Customers bolt their tools to the end of our robot, and this is the part they bolt to. Its front must follow ISO 9409-1-250-12-M16: twelve M16 threads on a 250 mm circle, a 160 mm pilot recess and a 12 mm locating pin on the same circle. Behind it is the last reducer's turning output, 230 mm in diameter, with fifteen M14 threads on a 195 mm circle. The reducer's fixed case begins 10 mm behind that output face, and the heads of its screws 5 mm behind it, 143 mm from the axis; neither must be rubbed. Keep the tool face within 35 mm of the output face. It carries 1,000 kg, and up to 16.2 kN·m of twist at peak. Tools get changed often. 100 a year.

Two bolt circles, one inside the other, suit a plain disc, so this is turned: 280 mm in diameter, with 30 mm between tool face and output face. That stops short of the standard's 315 mm rim, so tools must centre in the recess. 42CrMo4 is chosen for the M16 threads, which see many tool changes.

At the back a 6 mm deep recess centres the flange on the 230 mm output. The rim round it stays 4 mm off the fixed case and 3 mm inside its screw heads, and lets the M16 threads run through the full 36 mm. They are open at the back, so a tool bolt that reaches over 40 mm in strikes the fixed case, and may feel tight while the tool is loose. A blind thread would spare the case, but a bolt that met its bottom would leave the tool just as loose. So the edge is laser-marked beside the pin, in letters 5 mm high: M16, 36 mm deep at most. A bolt within that limit ends at least 4 mm short of the case.

Fifteen M14 screws carry the twist by friction: 15 × 95 kN × 0.12 × 0.0975 m = 16.7 kN·m against 16.2. That is tight, so they are grade 12.9 and the joint must be clean. Their heads sit in counterbores 15 mm deep, below the tool face, with 15 mm of steel under them.

The pin's hole lies midway between two M16 threads. A 6 mm hole in the edge takes the gauge that sets the axis to zero.

The model, in build123d:

```python
"""Tool flange. The tool face lies at z = 0, and the reducer's output face at z = 30."""

import math
from collections import namedtuple
from build123d import *

SHOULDER_OUT, SHOULDER_UP = 620, 1050
UPPER_ARM, ELBOW_UP, FOREARM, TOOL_FACE = 1230, 225, 1385, 440
PITCH = {3: 0.5, 4: 0.7, 5: 0.8, 6: 1, 8: 1.25, 10: 1.5, 12: 1.75, 14: 2, 16: 2, 20: 2.5, 24: 3, 36: 4}
CLEAR = {3: 3.4, 4: 4.5, 5: 5.5, 6: 6.6, 8: 9, 10: 11, 12: 13.5, 14: 15.5, 16: 17.5, 20: 22}
LEAD_IN = 1
DOWEL = (12, 40)
GAUGE_HOLE = (6, 8)
Reducer = namedtuple("Reducer", "flange pilot output length flange_from flange_to case_ring output_ring sun ratio")
J3 = Reducer(560, 460, 380, 160, 85, 140, (510, 24, 16), (290, 24, 20), 60, 219)
J4 = Reducer(410, 350, 325, 120, 20, 80, (380, 16, 12), (290, 20, 16), 100, 156)
J5 = Reducer(370, 300, 260, 105, 35, 90, (335, 16, 12), (210, 16, 16), 40, 156)
J6 = Reducer(330, 270, 230, 90, 15, 80, (302, 20, 10), (195, 15, 14), 40, 201)
SPIGOT = 6
TURRET_D = 1160
TURRET_RIM = 390
CHEEK_D = 700
ELBOW_Y = 380
ELBOW_D = 456
J4_OUTPUT = FOREARM - 300
FOREARM_FRONT = J4_OUTPUT - J4.flange_to
J5_OUTPUT_Y = -265
J6_OUTPUT = 410
YOKE_D = 350
FLANGE_D, FLANGE_PILOT, FLANGE_RING = 280, 160, (250, 12, 16)  # pilot and ring of ISO 9409-1-250-12-M16, whose rim would be 315
COUNTERBORE, FLANGE_SINK = 26, 15
HUB_LUG = (90, 66, 240, 355)
HUB_LUG_AT = (45, 42)
CUT = Mode.SUBTRACT
TO_X = Rot(0, 90, 0)
FROM_X = Rot(0, -90, 0)
TO_Y = Rot(-90, 0, 0)
DOWN = Rot(180, 0, 0)


def polar(radius, degrees):
    return radius * math.cos(math.radians(degrees)), radius * math.sin(math.radians(degrees))


def ring(bolts):
    return [polar(bolts[0] / 2, 360 * (k + 0.5) / bolts[1]) for k in range(bolts[1])]


def spots(frame, points, z=0):
    return [frame * Pos(x, y, z) for x, y in points]


def output_holes(unit):
    return ring(unit.output_ring)


def outline(points):
    """A face through corners (x, y) or rounded corners (x, y, radius)."""
    ends = []
    for k, p in enumerate(points):
        here, before, after = (Vector(*q[:2]) for q in (p, points[k - 1], points[(k + 1) % len(points)]))
        if len(p) == 2:
            ends.append((here, None, here))
            continue
        a, b = (before - here).normalized(), (after - here).normalized()
        half = math.acos(a.dot(b)) / 2
        ends.append((here + a * p[2] / math.tan(half), here + (a + b).normalized() * p[2] * (1 / math.sin(half) - 1), here + b * p[2] / math.tan(half)))
    edges = []
    for (start, middle, end), following in zip(ends, ends[1:] + ends[:1]):
        edges += [Edge.make_three_point_arc(start, middle, end)] if middle is not None else []
        edges += [Edge.make_line(end, following[0])] if (end - following[0]).length > 1e-6 else []
    face = Face(Wire(edges))
    return face if face.normal_at().Z > 0 else -face


class Turned(BasePartObject):
    """A profile of (radius, z) or (radius, z, fillet) revolved about z."""

    def __init__(self, profile, mode=Mode.ADD):
        super().__init__(Solid.revolve(outline(profile).rotate(Axis.X, 90), 360, Axis.Z), mode=mode)


class Drum(Turned):
    """A round or a tube from z0 to z1, with broken outer edges if edge is given."""

    def __init__(self, d, z0, z1, bore=0, edge=0, mode=Mode.ADD):
        rim = [(d / 2 - edge, z0), (d / 2, z0 + edge), (d / 2, z1 - edge), (d / 2 - edge, z1)] if edge else [(d / 2, z0), (d / 2, z1)]
        super().__init__([(bore / 2, z0), *rim, (bore / 2, z1)], mode)


class Seat(Turned):
    """A bore below z = 0 with a lead-in."""

    def __init__(self, d, depth):
        super().__init__([(0, 0), (0, -depth), (d / 2, -depth), (d / 2, -LEAD_IN), (d / 2 + LEAD_IN, 0)], CUT)


class Drilled(Drum):
    def __init__(self, d, depth):
        super().__init__(d, -depth, 0, mode=CUT)


class Tapped(Turned):
    """A blind thread below z = 0, with its core hole three pitches deeper."""

    def __init__(self, d, depth):
        core, floor = (d - PITCH[d]) / 2, -depth - 3 * PITCH[d]
        super().__init__([(0, 0), (0, floor - 0.6 * core), (core, floor), (core, -depth), (d / 2, -depth), (d / 2, 0)], CUT)


class Reamed(Turned):
    """A blind hole below z = 0, which ends in the drill's point."""

    def __init__(self, d, depth):
        super().__init__([(0, 0), (0, -depth - 0.3 * d), (d / 2, -depth), (d / 2, 0)], CUT)


def clearance_holes(frame, points, thread, depth):
    with Locations(*spots(frame, points)):
        Drilled(CLEAR[thread], depth)


def tapped_holes(frame, points, thread, depth, through=False):
    with Locations(*spots(frame, points)):
        (Drilled if through else Tapped)(thread, depth)


def gauge_holes(faces):
    """A two-pin gauge bridges a joint by one such hole in each link, and sets the axis to its zero."""
    with Locations(*[face * up(2) for face in faces]):
        Reamed(GAUGE_HOLE[0], GAUGE_HOLE[1] + 2)


def up(z):
    return Pos(0, 0, z)


J3_FACE = Pos(0, ELBOW_Y - J3.flange_to, -ELBOW_UP) * TO_Y
WRIST_FACE = Pos(J4_OUTPUT - FOREARM - SPIGOT, 0, 0) * FROM_X
J6_FACE = up(J6.flange_to - J6_OUTPUT) * DOWN
J2_GAUGE = 20  # above the axis
GAUGES = {"Base": [Pos(481, 0, 90) * TO_X],
          "Turret": [Pos(TURRET_D / 2 - 1, 0, TURRET_RIM + 14) * TO_X, Pos(SHOULDER_OUT + CHEEK_D / 2, -75, SHOULDER_UP + J2_GAUGE) * TO_X],
          "Upper arm": [Pos(J2_GAUGE, HUB_LUG_AT[1], -HUB_LUG[3]) * DOWN, Pos(UPPER_ARM, ELBOW_Y + 50, ELBOW_D / 2)],
          "Forearm": [J3_FACE * Pos(-J3.flange / 2, 0, -18) * FROM_X, Pos(FOREARM_FRONT - 20, 0, J4.flange / 2)],
          "Wrist body": [WRIST_FACE * Pos(J4.output / 2 + 10, 0, -14) * TO_X, Pos(0, J5_OUTPUT_Y + J5.flange_to + 14, J5.flange / 2)],
          "Yoke": [Pos(0, J5_OUTPUT_Y - 25, YOKE_D / 2), J6_FACE * Pos(-J6.flange / 2, 0, -10) * FROM_X],
          "Tool flange": [Pos(-FLANGE_D / 2, 0, 15) * FROM_X]}

thick = TOOL_FACE - J6_OUTPUT
with BuildPart() as flange:
    Drum(FLANGE_D, 0, thick + SPIGOT, edge=1)
    with Locations(up(thick + SPIGOT)):
        Seat(J6.output, SPIGOT)
    with Locations(DOWN):
        Seat(FLANGE_PILOT, 10)
    Drum(40, 0, thick, mode=CUT)
    clearance_holes(up(thick), output_holes(J6), 14, thick)
    with Locations(*spots(DOWN, output_holes(J6))):
        Drilled(COUNTERBORE, FLANGE_SINK)
    # The edge is laser-marked beside the pin, "M16, 36 mm deep at most"; the mark is left off the solid
    tapped_holes(DOWN, ring(FLANGE_RING), 16, thick + SPIGOT, through=True)
    with Locations(Pos(FLANGE_RING[0] / 2, 0) * DOWN):
        Drilled(DOWEL[0], thick + SPIGOT)
    gauge_holes(GAUGES["Tool flange"])

result = flange.part
```
